- Foot under each corner of a robot's steel floor plate, 1,200 mm square and 50 mm thick. It stands on rough concrete.
- Datum: the centre of the plate's countersunk hole for an M12 screw. The screw reaches 20 mm below the plate.
- A site anchor, M10, comes down through an 18 mm hole in the plate, at 135 mm along and 40 mm across from the datum. Its head must bear on this part, not on the plate. It is set in resin, and its hole in the concrete is drilled through the plate and this part once they stand in place.
- At two of the corners the anchor lies on the mirrored side.
- Load: 800 kg over four feet, plus 3,700 N m of tilt over a 1.54 m diagonal, so about 4.4 kN down. In a robot crash, about 2.2 kN sideways at the anchor.
- Dry workshop, some oil.
- 2,400 a year.

Four feet, two of them mirrored, should be one part. A flat plate with every hole straight through can be turned over, so one shape serves all corners.

I flame-cut it from 30 mm S235, then drill and tap it; nothing here needs a finer edge. The 30 mm takes the screw's 20 mm of thread with room below, so the screw never touches the concrete.

In plan it is 200 × 140 mm, with 10 mm corner radii. That leaves 40 mm from the M12 thread's centre to the nearest edge and 25 mm from the anchor's. Pressure on the floor is 4,400 N / 28,000 mm² = 0.16 MPa, which concrete carries easily.

The anchor hole is 13 mm. An M10 resin anchor needs a 12 mm hole in the concrete, and a 12 mm masonry bit measures up to 12.5 mm across its carbide tip, so it would jam in a 12 mm hole here. At 13 mm it passes with at least 0.5 mm to spare, and the anchor's 16 mm head still bears 1.5 mm all round.

CAD program (build123d, mm):

```python
"""Pad."""

from build123d import *

DOWN = (Align.CENTER, Align.CENTER, Align.MAX)
CUT = Mode.SUBTRACT
PITCH = {3: 0.5, 4: 0.7, 5: 0.8, 6: 1, 8: 1.25, 10: 1.5, 12: 1.75, 16: 2, 20: 2.5}
RUN_OUT = 3  # pitches of core hole under a blind thread
PAD_W, PAD_D, PAD_T, PAD_SHIFT = 200, 140, 30, 60
PAD_ANCHOR = (135, 40)
ANCHOR_D = 13  # passes a 12 mm masonry bit, which is up to 12.5 across its tip


def drill(places, d, depth):
    with Locations(*places):
        Cylinder(d / 2, depth, align=DOWN, mode=CUT)


def tap(places, d, depth, blind=True):
    drill(places, d, depth)
    if blind:
        drill(places, round(d - PITCH[d], 1), depth + RUN_OUT * PITCH[d])


with BuildPart() as pad:
    with BuildSketch():
        with Locations((PAD_SHIFT, 0)):
            RectangleRounded(PAD_W, PAD_D, 10)
    extrude(amount=PAD_T)
    tap([Pos(0, 0, PAD_T)], 12, PAD_T, blind=False)
    drill([Pos(*PAD_ANCHOR, PAD_T)], ANCHOR_D, PAD_T)

result = pad.part
```
